Under each motor nacelle of a drone is an opening for the motor's speed controller. This part closes the left one, carries the controller, and continues the outer surface.

x forward, y left from the centreline, z up from the chord plane, mm.

- Opening: x 51 to 124, y 217 to 243, corner radius 4. The motor mount's two screws, at about x 112 and 121, y 230, are reached through it too.
- Outer surface: a round nacelle about the line y 230, z 0, of radius 5, 13.5, 20.5, 24, 25 at x 45, 75, 105, 130, 151. It merges into the wing's underside, which lies at about z −12.7.
- The frame has 1.7 mm bores, for 2.2 × 6.5 mm thread-forming screws with 4.2 mm heads, facing down at z −8: x 55.5, y 230, and x 105.5, y 238.5.
- Controller: 42 × 22 × 8, between z −8 and 0, centred at x 80, y 230. It carries 17 A in hover and 45 A briefly, and must be cooled by passing air.
- Removed for service. 300 a year.

The controller decides the inside. I glue it on two ribs, 3 mm wide, under its ends, so that air can pass beneath it. Between the ribs the gap to the shell is 3 to 10 mm. Three slots of 28 × 4 mm let the warm air out there, about 325 mm² in all.

The shell is 1.3 mm thick and follows the nacelle. It is 0.3 mm smaller than the opening on every side, so it drops in flush.

Two 8 mm posts reach up to the frame's bores. Each has a 4.8 mm well that sinks the screw's head out of the airflow, and a 1.5 mm floor under the head. With two screws out, the cover comes away with the controller on it.

Sintered PA12 makes the double-curved shell, ribs and posts as one piece, and it insulates the controller.

CAD program (CadQuery, mm):

```python
"""Left controller cover."""

import math
import cadquery as cq

PILOT_CLEAR = 2.5
WING = [(44, 150, -78, 14.5, 12), (257, 139, -98, 12.5, 10), (387, 114, -55, 10.5, 8)]  # y, nose, tail, crest, half
WING_EDGE = 1  # half thickness of the trailing edge
COVER_WALL = 1.3
HINGE_X, HINGE_SWEEP = 15.5, 5
NACELLE_Y = 230
NACELLE = [(45, 5), (75, 13.5), (105, 20.5), (130, 24), (151, 25), (170, 25)]  # x, radius
ESC_X, ESC_WIDTH, ESC_Z = (59, 101), 22, (-8, 0)
ESC_OPENING, ESC_CORNER = ((51, 124), (NACELLE_Y - 13, NACELLE_Y + 13)), 4  # under the nacelle
ESC_SCREW_AT = [(55.5, NACELLE_Y), (105.5, NACELLE_Y + 8.5)]
VENT_X, VENT_Y, VENT_WIDTH = (66, 94), (223, 230, 237), 4  # cooling air leaves under the controller


def hinge_x(y):
    return HINGE_X - y * math.tan(math.radians(HINGE_SWEEP))


def block(x, y, z):
    """A box between three pairs of limits."""
    (x0, x1), (y0, y1), (z0, z1) = x, y, z
    return cq.Workplane("XY", origin=(x0, y0, z0)).box(x1 - x0, y1 - y0, z1 - z0, centered=False)


def posts(d, top, bottom):
    """A cylinder at each screw, between two heights."""
    return cq.Workplane("XY", origin=(0, 0, bottom)).pushPoints(ESC_SCREW_AT).circle(d / 2).extrude(top - bottom)


def foil(y, nose, tail, crest, half, hip_x, edge):
    """A symmetric wing section: curved from the nose to the hip, straight from there to a blunt tail."""
    run = nose - hip_x
    top = [(hip_x + run * along, z) for along, z in ((0, half), (0.25, half + (crest - half) * 0.7), (0.5, crest), (0.72, crest * 0.92), (0.9, crest * 0.64), (0.98, crest * 0.3))]
    points = top + [(nose, 0)] + [(x, -z) for x, z in top[::-1]]
    return (
        cq.Workplane("XZ", origin=(0, y, 0))
        .spline(points, parameters=[0, 2.5, 5, 7.2, 9.1, 10.3, 11, 11.7, 12.9, 14.8, 17, 19.5, 22])
        .lineTo(tail, -edge)
        .lineTo(tail, edge)
        .close()
        .val()
    )


def wing_panel(inset=0.0):
    """The inboard panel of the wing, less an inset, which keeps further from a swept edge."""
    sweeps = [math.hypot(1, (b[1] - a[1]) / (b[0] - a[0])) for a, b in zip(WING, WING[1:])]
    leans = [sweeps[0], max(sweeps)]
    ends = [-inset, 0]
    sections = [
        foil(y + end, nose - inset * lean, tail + inset, crest - inset, half - inset, hinge_x(y), max(WING_EDGE - inset, 0.1))
        for (y, nose, tail, crest, half), lean, end in zip(WING, leans, ends)
    ]
    return cq.Workplane(obj=cq.Solid.makeLoft(sections, True))


def faired_wing(inset=0.0):
    """The wing panel with its nacelle."""
    nacelle = (
        cq.Workplane("XY", origin=(0, NACELLE_Y, 0))
        .spline([(x, r - inset) for x, r in NACELLE])
        .lineTo(NACELLE[-1][0], 0)
        .lineTo(NACELLE[0][0], 0)
        .close()
        .revolve(360, (0, 0, 0), (1, 0, 0))
    )
    return wing_panel(inset).union(nacelle)


COVER_FLOOR = 1.5  # under a screw's head


def make_left_controller_cover():
    """Carries the speed controller on two ribs, and uncovers the motor mount's screws."""
    (x0, x1), (y0, y1) = ESC_OPENING
    low = -NACELLE[-1][1] - 2
    top = ESC_Z[0]

    cover = block((x0 - 1, x1 + 1), (y0 - 1, y1 + 1), (low, top)).cut(faired_wing(COVER_WALL))
    cover = cover.union(posts(8, top, low))
    for x in ((ESC_X[0], ESC_X[0] + 3), (ESC_X[1] - 3, ESC_X[1])):
        cover = cover.union(block(x, (NACELLE_Y - ESC_WIDTH / 2, NACELLE_Y + ESC_WIDTH / 2), (low, top)))

    outline = block((x0 + 0.3, x1 - 0.3), (y0 + 0.3, y1 - 0.3), (low, 0)).edges("|Z").fillet(ESC_CORNER - 0.3)
    cover = cover.intersect(outline).intersect(faired_wing())

    vents = (
        cq.Workplane("XY")
        .pushPoints([(sum(VENT_X) / 2, y) for y in VENT_Y])
        .slot2D(VENT_X[1] - VENT_X[0], VENT_WIDTH)
        .extrude(-60)
    )
    return (
        cover.cut(vents)
        .cut(posts(PILOT_CLEAR, top, top - COVER_FLOOR))
        .cut(posts(4.8, top - COVER_FLOOR, low))
    )


result = make_left_controller_cover()
```
